A horizontal plate swings a nozzle head across a conveyor, 100 strokes each way a minute. Positions are x, y in mm from a point under its guide rail. Two 40 x 56 risers from the rail stand on it at (0, -60) and (0, 240), each with M6 screws at y ±15. Two ball bushings hang through it at (-44, -165) and (-44, 225): 28 barrel, 37 square flange, M4 screws on a 38 circle. A 16 mm rack passes at (-44, 0) in a 22 mm plastic bush. A link pulls with up to 500 N on an M8 pin at (-12, 277), 43 mm below the plate. A lift drive takes M4 screws at (-44.5, 18) and (-0.5, 18), an air valve at (-12, -160) and (4, -160), an M8 x 1 switch at (-44, 270). A cover and a cable bracket fix to the long edges. The head weighs 11 kg. Sixty a year.

Every gram here is reversed 200 times a minute, so I choose aluminium 6061-T6. In steel the same plate would weigh nearly three times as much.

The plate is 126 x 480 x 10 mm. Thickness comes from the threads: 10 mm gives the link's M8 pin enough engagement, and leaves 3 mm either side of the M4 holes tapped into the edges. Strength is no concern. The link's 500 N acts 48 mm below mid-plane, which makes 24 N m. The pin stands only 9 mm from a riser's edge, so I count on no more of the plate's width than the riser's 40 mm. That makes about 36 MPa, and 6061-T6 bears some 95 MPa for 500 million reversals.

The outline is laser-cut. All holes from above are then machined in one holding, because rods, rack and lift drive must agree with one another.

The bushing holes are 28.5 mm for 28 mm barrels. Two parallel rods would bind if the holes alone placed them, so the bushings first find the rods, and then their flange screws are tightened. The rack's hole is a true 22 mm with a lead-in, as its bush is pressed in.

The part in CadQuery (millimetres):

```python
"""Carriage plate."""

import math
import cadquery as cq

PITCH = {3: 0.5, 4: 0.7, 5: 0.8, 6: 1, 8: 1.25, 10: 1.5, 12: 1.75, 16: 2}  # ISO 261, coarse
CLEAR = {3: 3.4, 4: 4.5, 5: 5.5, 6: 6.6, 8: 9, 10: 11}  # ISO 273, medium
LEAD_IN = 0.5  # chamfer at the mouth of a seat
CONV_W = 720
MID_Y = CONV_W / 2
ARM_X = 300
BLOCK_Y = (300, 600)
CARRIAGE_X = (216, 342)
CARRIAGE_Y = (172, 652)
CARRIAGE_T = 10
RISER_SCREWS = 30
APRON_SCREW_Y = (240, 418, 596)
CABLE_BRACKET_SCREW_Y = (600, 635)
CRANK_X = 288
CRANK_Y = 767
LINK_L = 130
LINK_Y = CRANK_Y - LINK_L
BAR_X = 256
LIFT_ROD_D = 16
LIFT_ROD_Y = (195, 585)
BUSHING_D = 28
BUSHING_PCD = 38
BUSHING_PLAY = 0.5
LIFT_HOME_AT = (BAR_X, 630)
LIFT_MODULE = 1.5
PINION_TEETH = 20
PINION_R, RACK_PITCH_X = LIFT_MODULE * PINION_TEETH / 2, LIFT_ROD_D / 2 - LIFT_MODULE
PINION_X = BAR_X + RACK_PITCH_X + PINION_R
RACK_BUSH_D = 22
LIFT_BRACKET, LIFT_BRACKET_Y, LIFT_BRACKET_SCREWS = (68, 43, 8), 382, 44
SOLENOID_AT = (296, 200)
SOLENOID_SCREWS = 16
POINT = math.tan(math.radians(31))  # rise of a 118 degree drill point


def corners(w):
    return [(i * w / 2, j * w / 2) for i in (-1, 1) for j in (-1, 1)]


def bolt_circle(d):
    return corners(d / math.sqrt(2))


def tap_drill(d, pitch):
    return round(d - pitch + 0.001, 1)


def tapped(x, y, z, way, d, depth):
    """A blind thread along x (way is 1 or -1), drilled two pitches deeper."""
    r = tap_drill(d, PITCH[d]) / 2
    drilled = depth + 2 * PITCH[d]
    return (
        cq.Workplane("XY", origin=(x, y, z))
        .polyline([
            (0, 0),
            (0, d / 2),
            (way * depth, d / 2),
            (way * depth, r),
            (way * drilled, r),
            (way * (drilled + r * POINT), 0),
        ])
        .close()
        .revolve(360, (0, 0, 0), (1, 0, 0))
    )


LIFT_BRACKET_SPOTS = [(PINION_X + side * LIFT_BRACKET_SCREWS / 2, LIFT_BRACKET_Y - LIFT_BRACKET[2] / 2) for side in (-1, 1)]
RISER_SPOTS = [(ARM_X, y + side * RISER_SCREWS / 2) for y in BLOCK_Y for side in (-1, 1)]
BUSHING_SPOTS = [(BAR_X + u, y + v) for y in LIFT_ROD_Y for u, v in bolt_circle(BUSHING_PCD)]
SOLENOID_SPOTS = [(SOLENOID_AT[0] + side * SOLENOID_SCREWS / 2, SOLENOID_AT[1]) for side in (-1, 1)]


def own(spots):
    return [(x - ARM_X, y - MID_Y) for x, y in spots]


def make_carriage_plate():
    """Its origin lies under the guide rail, midway across the belt."""
    (x0, y0), (x1, y1), t = *own(zip(CARRIAGE_X, CARRIAGE_Y)), CARRIAGE_T
    plate = (
        cq.Workplane("XY", origin=(x0, y0, 0))
        .box(x1 - x0, y1 - y0, t, centered=False)
        .edges("|Z").fillet(5)
        .faces(">Z").workplane(origin=(0, 0, t))
        .pushPoints(own([(BAR_X, y) for y in LIFT_ROD_Y])).hole(BUSHING_D + BUSHING_PLAY)  # LMK16LUU
        .pushPoints(own([(BAR_X, MID_Y)])).cskHole(RACK_BUSH_D, RACK_BUSH_D + 2 * LEAD_IN, 90)
        .pushPoints(own(BUSHING_SPOTS + SOLENOID_SPOTS)).hole(4)  # M4
        .pushPoints(own([(CRANK_X, LINK_Y), LIFT_HOME_AT])).hole(8)  # M8 for the link, M8 x 1 for the home switch
        .pushPoints(own(RISER_SPOTS)).hole(CLEAR[6])
        .pushPoints(own(LIFT_BRACKET_SPOTS)).hole(CLEAR[4])
    )
    for y in APRON_SCREW_Y:
        plate = plate.cut(tapped(x1, y - MID_Y, t / 2, -1, 4, 9))
    for y in CABLE_BRACKET_SCREW_Y:
        plate = plate.cut(tapped(x0, y - MID_Y, t / 2, 1, 4, 11))
    return plate


result = make_carriage_plate()
```
